Job: hold four circles of copper conductor apart on the end of a servo motor's winding until resin is cast round everything. Heights are from the seat on the coil formers; radii are from the motor's axis.

- Conductors: 1.9 mm wire at radii 56.5, 61, 65.5 and 70 mm, lying 1.5 mm above the seat. They are on a 200 V supply. The circle at 70 mm is four separate sectors, with 21 mm between their ends; their joints to the coil ends keep them there.
- Seat: the formers' outer cheeks, at radius 71 to 72.5 mm.
- Notches in those cheeks, 2 mm wide and 5 deep, 7 mm to either side of each tooth's centre line; teeth at 15° and every 30°. Each notch has a 1.2 mm coil end in its foot, reaching 1.4 mm up.
- The coil ends rise at radius 76.6 mm and cross over the ring 8 mm above the seat.
- The rotor passes inside, 52 mm in radius.
- Winding at about 145 °C. 12,000 a year.

PPS-GF40 stands the 145 °C and insulates, and a ring with four grooves comes straight from a two-part mould.

The ring spans radius 54.2 to 73.5 mm, so it clears the rotor inside and the rising coil ends outside. It is 4 mm high. Each groove is 2 mm wide at its floor and 2.5 deep, so a 1.9 mm wire drops in and lies 0.6 mm below the rim. Walls of about 2.5 mm between the grooves keep 2.6 mm from copper to copper, before the resin adds its own insulation.

Three pegs, 1.8 mm thick, use notches that are already in the formers, and they stop the ring from turning. They are only 3 mm long: in a 5 mm notch that leaves 2 mm at the foot, where the coil end needs 1.4.

All walls lean by 0.1 mm over the height for release. The ring rests on its outer edge alone, which is enough until it is potted.

CAD program (build123d, mm):

```python
"""Wiring ring. Four grooves for the bus rings; it drops on inside the coils' standing ends."""

from build123d import *

TEETH = 12
HALF_PITCH = 180 / TEETH
YOKE_X = 71
PEG_D = 1.8
PEG_L = 5
CHEEK_T = 1.5
NOTCH_Y = 7
WIRING_FLOOR, WIRING_H, WIRING_WALL, WIRING_KEY_L = 1.5, 4, 1.3, 3
BUS_GROOVE = 2
BUS = {"U": (56.5, 64), "V": (61, 74), "W": (65.5, 93), "star": (70, 93)}  # radius, and the angle at which it starts
WIRING_R0, WIRING_R1 = BUS["U"][0] - BUS_GROOVE / 2 - WIRING_WALL, YOKE_X + CHEEK_T + 1


def outline(*corners, plane=Plane.XY):
    """A sketch through corners (u, v); a third number rounds that corner."""
    with BuildSketch(plane) as sketch:
        points = [corner[:2] for corner in corners]
        turn = sum(a[0] * b[1] - a[1] * b[0] for a, b in zip(points, points[1:] + points[:1]))
        Polygon(*(points if turn > 0 else points[::-1]), align=None)
        for u, v, radius in (corner for corner in corners if len(corner) == 3):
            fillet(sketch.vertices().sort_by_distance((u, v, 0))[0], radius)
    return sketch.sketch


def section(*corners):
    """Half a section through the axis, from corners (radius, z)."""
    return outline(*corners, plane=Plane.XZ)


def around(radius, count, start, z=0, forward=False):
    """Places on a circle; their Z points up from the seat, or down if forward is set."""
    return [Rot(Z=start + 360 * k / count) * Pos(radius, 0, z) * Rot(X=180 * forward) for k in range(count)]


def peg(length=PEG_L):
    with BuildPart() as part:
        revolve(section((0, 0), (PEG_D / 2, 0), (PEG_D / 2 - 0.05, 0.4 - length), (PEG_D / 2 - 0.4, -length), (0, -length)), Axis.Z)
    return part.part


half, lean = BUS_GROOVE / 2, 0.1
with BuildPart() as part:
    revolve(section((WIRING_R0, 0), (WIRING_R1, 0), (WIRING_R1 - lean, WIRING_H), (WIRING_R0 + lean, WIRING_H)), Axis.Z)
    for r, _ in BUS.values():
        revolve(section((r - half - lean, WIRING_H), (r - half, WIRING_FLOOR, 0.6), (r + half, WIRING_FLOOR, 0.6), (r + half + lean, WIRING_H)), Axis.Z, mode=Mode.SUBTRACT)
    with Locations(*[place * Pos(0, NOTCH_Y) for place in around(YOKE_X + CHEEK_T / 2, 3, HALF_PITCH)]):
        add(peg(WIRING_KEY_L))

result = part.part
```
